- Holds a small cable drum on the tilt axis of a robot wrist, so that motor leads wind round it as the wrist tilts ±115°.
- Datum: tilt axis and a seat inside the wrist body; up is outward along the axis.
- The seat is a boss 18 mm wide in a round recess 75 mm across, from 29 mm off the axis outward. It can take M3 threads.
- A bearing hub starts 5.5 mm above the seat. Its 48 mm bore is the only way out, and the leads share it.
- A motor 40 mm wide lies across the axis, 1 mm below the seat. Its sockets stand 2 mm above the seat and reach 6 mm off the axis toward the boss.
- The drum is 32 mm across, sits from 42 to 71 mm up, and is held by one M3 screw from the side, 67 mm up. Its 26 mm bore ends in a flat on the boss's side, 5.5 mm off the axis. Behind the flat a slot of 10.4 x 2.3 mm takes the part, from 7.6 to 9.9 mm off the axis.
- Load: a few newtons from the leads, which lie against the part.
- 500 per year.

The part has to start at the side of the recess, duck under the hub and come out through its bore. One bent strip does that: a foot along the seat and a 71 mm upright. It is laser cut from 1.9 mm stainless 304, which needs no coating that the leads could rub off.

The upright is 10 mm wide and stands 8 mm off the axis. That leaves most of the 48 mm bore to the leads, clears the motor's sockets by 2 mm and fits the drum's slot with 0.4 mm of play. The foot widens to 16 mm for two M3 screws, 33 mm out. Sheet and screw head together are 4.9 mm high, so they pass under the hub's 5.5 mm.

An M3 thread near the tip takes the drum's screw. The finished piece is tumbled, as a sharp laser edge would cut into moving leads.

The part in build123d (millimetres):

```python
"""Tie finger."""

import math
from collections import namedtuple
from functools import cache
from build123d import *

X, Y, Z = Vector(1, 0, 0), Vector(0, 1, 0), Vector(0, 0, 1)
Holes = namedtuple("Holes", "at out d depth pitch through head ream", defaults=(0, False, None, False))  # head: counterbore (d, height above at)
Seat = namedtuple("Seat", "at out steps island", defaults=(0,))  # a stepped bore: (diameter, depth below at), each step but a spot face with a lead-in
Flat = namedtuple("Flat", "at out w h r high island", defaults=(0,))  # a milled face; island: a spigot left standing on it
PITCH = {3: 0.5, 4: 0.7, 5: 0.8, 6: 1, 8: 1.25, 10: 1.5}
CLEARANCE = {3: 3.4, 4: 4.5, 5: 5.5, 6: 6.6, 8: 9, 10: 11, 16: 18}
LEAD_IN = 0.5
SPOT_FACE = 2


def facing(at, out):
    """The plane through at that looks along out."""
    return Plane(origin=at, x_dir=Y if abs(out.X) > 0.01 else X, z_dir=out)


def tapped(at, out, size, depth, through=False, pitch=None):
    return Holes([Vector(p) for p in at], out, size, depth, pitch or PITCH[size], through)


CORNERS = [(1, 1), (-1, 1), (-1, -1), (1, -1)]
FINGER_T = 1.9
FINGER_W = 10
FINGER_X = 8
FINGER_H = 71
FINGER_FOOT, FINGER_SCREWS = (27, 36.5, 16), [(33, -4.5), (33, 4.5)]
COIL_RIM = (44, 8)
FINGER_TAP = tapped([(FINGER_X + FINGER_T, 0, FINGER_H - COIL_RIM[1] / 2)], X, 3, FINGER_T, True)
CUT = Mode.SUBTRACT


def outline(corners):
    """A face inside corners (x, y, size): a positive size rounds the corner, a negative one chamfers it."""
    spots, edges, ends = [Vector(c[0], c[1]) for c in corners], [], []
    for k, corner in enumerate(corners):
        here, size = spots[k], corner[2] if len(corner) > 2 else 0
        back, on = (spots[k - 1] - here).normalized(), (spots[(k + 1) % len(spots)] - here).normalized()
        half = math.radians(back.get_angle(on)) / 2
        reach = size / math.tan(half) if size > 0 else -size
        ends.append((here + back * reach, here + on * reach, here + (back + on).normalized() * (size / math.sin(half) - size) if size > 0 else None))
    for k, (start, end, middle) in enumerate(ends):
        if (start - ends[k - 1][1]).length > 1e-5:
            edges.append(Edge.make_line(ends[k - 1][1], start))
        if (end - start).length > 1e-5:
            edges.append(Edge.make_line(start, end) if middle is None else Edge.make_three_point_arc(start, middle, end))
    return Face(Wire(edges))


def rect(w, h, r=0, at=(0, 0)):
    return [(at[0] + i * w / 2, at[1] + j * h / 2, r) for i, j in CORNERS]


def side(y):
    """A sketch plane with the piece's x and z; it looks toward -y."""
    return Plane.XZ.offset(-y)


def turned(profile, at=(0, 0, 0), along=Z):
    """A profile of (radius, height) revolved."""
    return Solid.revolve(Plane.XZ * outline(profile), 360, Axis.Z).transform_shape(facing(at, along).reverse_transform)


def prism(corners, plane, height, slope=0, edge=0):
    """An outline extruded from a plane, with draft and a rounded far edge."""
    way = plane.z_dir * math.copysign(1, height)
    solid = Solid.extrude(plane * outline(corners), way * abs(height))
    if slope:
        solid = solid.draft([f for f in solid.faces() if abs(f.normal_at().dot(way)) < 0.5], Plane(plane.origin, z_dir=way), slope)
    return solid.fillet(edge, solid.faces().sort_by(Axis(plane.origin, way))[-1].edges()) if edge else solid


def cutters(feature):
    """What the machine takes away for one feature."""
    if isinstance(feature, Flat):
        plane = facing(feature.at, feature.out)
        disc = feature.w == feature.h == 2 * feature.r
        room = Solid.make_cylinder(feature.r, feature.high + 0.5, plane) if disc else prism(rect(feature.w, feature.h, feature.r), plane, feature.high + 0.5)
        return [room.cut(Solid.make_cylinder(feature.island / 2, feature.high + 1, plane)) if feature.island else room]
    if isinstance(feature, Seat):
        profile, top = [], 0
        for d, depth in feature.steps:
            profile += [(d / 2 + LEAD_IN, -top), (d / 2, -top - LEAD_IN)] * (depth > SPOT_FACE) + [(d / 2, -depth)]
            top = depth
        return [turned([(feature.island / 2, 0.5), (profile[0][0], 0.5), *profile, (feature.island / 2, -top)], feature.at, feature.out)]
    r, depth = feature.d / 2, feature.depth + 0.5 * feature.through
    profile = [(0, feature.head[1] + 0.5), (feature.head[0] / 2, feature.head[1] + 0.5), (feature.head[0] / 2, 0), (r, 0)] if feature.head else [(0, 0.5), (r, 0.5)]
    profile += [(r, -depth)]
    if feature.pitch and not feature.through:  # the tap drill runs on by two pitches
        core, depth = r - feature.pitch / 2, depth + 2 * feature.pitch
        profile += [(core, -feature.depth), (core, -depth)]
    hole = turned(profile + [(0, -depth)])
    return [hole.moved(facing(p, feature.out).location) for p in feature.at]


@cache
def make_tie_finger():
    t, (near, far, wide) = FINGER_T, FINGER_FOOT
    section = [(near, 0), (near, t), (FINGER_X + t, t, t), (FINGER_X + t, FINGER_H), (FINGER_X, FINGER_H), (FINGER_X, 0, 2 * t)]
    with BuildPart() as finger:
        add(prism(rect(far - near, wide, 2, ((near + far) / 2, 0)), Plane.XY, t))
        add(prism(section, side(FINGER_W / 2), FINGER_W))
        with Locations(*FINGER_SCREWS):
            Hole(CLEARANCE[3] / 2)
        add(cutters(FINGER_TAP), mode=CUT)
    return finger.part


result = make_tie_finger()
```
